- This piece closes the gap between a servo's case and the header inside it, and guides the lead's plug in.
- Datum: centre of the case's window, on the wall's outer face; z points out.
- Window: 10.2 x 5.8 mm with 1.2 mm corners. The wall is 1.3 mm thick over the middle 4.9 mm of the width. Beside that it thickens, to 2.7 mm at the window's sides.
- Header: flat face at z = -2.7, 9.8 x 4.8 mm, with a plug way of 8.05 x 2.75 mm.
- Behind the wall, 3.7 mm is free above and below the centre.
- Plug: 7.9 x 2.6 mm, its two lower corners chamfered.
- It may stand out 2 mm at most.
- It must stay put when the plug is pulled, and come out for replacement without tools inside the case.
- Splashes, grit, oil and grease.
- 3,000 a year.

Sealing against two hard parts while a plug slides through calls for a soft piece. NBR stands oil and grease, and a small shut mould with a side core for the plug's way suits the shape.

- **Wall seal:** the neck is 0.2 mm oversize on every side of the window, and a 12.2 x 8.2 mm flange, 1.5 mm thick, covers the edge.
- **Header seal:** a skirt with 0.5 mm walls reaches z = -2.95, so the header squeezes it by 0.25 mm.
- **Retention:** one barb above and one below reach 0.65 mm past the window's edge. They are 5 mm wide, because only there is the wall thin enough to catch behind. Their sloped backs let the collar be pushed in from outside.
- **Plug guide:** the mouth narrows from 8.8 x 4.5 mm to a keyed throat of 8.2 x 3 mm. That is looser than the header's way, so the rigid header, and not the rubber, decides which way round the plug goes.

The model, in CadQuery:

```python
"""Socket collar. z = 0 is the outside of the case's wall, and +z points out."""

import cadquery as cq

WALL = 1.3
COLLAR_W, COLLAR_H, COLLAR_R, COLLAR_CHAMFER = 12.2, 8.2, 2.2, 0.6
MOUTH_W, MOUTH_H, MOUTH_R = 8.8, 4.5, 0.6
THROAT_W, THROAT_H, PLUG_KEY = 8.2, 3, 0.7
COLLAR_T, MOUTH_DEPTH, NECK_L, NECK_SQUEEZE = 1.5, 2, 2.2, 0.2
SKIRT_T, SKIRT_SQUEEZE = 0.5, 0.25  # the collar's skirt seals on the header's face
WINDOW_W, WINDOW_H, WINDOW_R, WINDOW_DEPTH = 10.2, 5.8, 1.2, 2.7
BARB_W, BARB_H = 5, 0.65
COLLAR_DEPTH = WINDOW_DEPTH + SKIRT_SQUEEZE


def rounded_rect(width, height, radius):
    return cq.Sketch().rect(width, height).vertices().fillet(radius).reset()


def plug_way(width, height, key=PLUG_KEY):
    """The keyed way for the servo plug: its lower corners are chamfered."""
    return cq.Sketch().rect(width, height).vertices("<Y").chamfer(key).reset()


collar = (
    cq.Workplane("XY")
    .placeSketch(rounded_rect(COLLAR_W, COLLAR_H, COLLAR_R))
    .extrude(COLLAR_T)
    .faces(">Z")
    .chamfer(COLLAR_CHAMFER)
)

# The neck is squeezed in the window, the skirt against the header, and two barbs catch behind the wall
neck = (
    cq.Workplane("XY")
    .placeSketch(rounded_rect(WINDOW_W + 2 * NECK_SQUEEZE, WINDOW_H + 2 * NECK_SQUEEZE, WINDOW_R + NECK_SQUEEZE))
    .extrude(-NECK_L)
)
skirt = (
    cq.Workplane("XY")
    .placeSketch(rounded_rect(THROAT_W + 2 * SKIRT_T, THROAT_H + 2 * SKIRT_T, SKIRT_T))
    .extrude(-COLLAR_DEPTH)
)
side = [(WINDOW_H / 2 + NECK_SQUEEZE, -NECK_L), (WINDOW_H / 2 + BARB_H, -WALL - 0.4), (WINDOW_H / 2 + BARB_H, -WALL)]
barbs = (
    cq.Workplane("YZ")
    .polyline(side + [(-y, z) for y, z in side[::-1]])
    .close()
    .extrude(BARB_W / 2, both=True)
)

mouth = (
    cq.Workplane("XY", origin=(0, 0, COLLAR_T))
    .placeSketch(
        rounded_rect(MOUTH_W, MOUTH_H, MOUTH_R),
        rounded_rect(THROAT_W - PLUG_KEY, THROAT_H - PLUG_KEY, MOUTH_R).moved(
            cq.Location(cq.Vector(0, 0, -MOUTH_DEPTH))
        ),
    )
    .loft()
)
throat = (
    cq.Workplane("XY", origin=(0, 0, COLLAR_T))
    .placeSketch(plug_way(THROAT_W, THROAT_H))
    .extrude(-COLLAR_T - COLLAR_DEPTH)
)

result = collar.union(neck).union(skirt).union(barbs).cut(mouth).cut(throat)
```
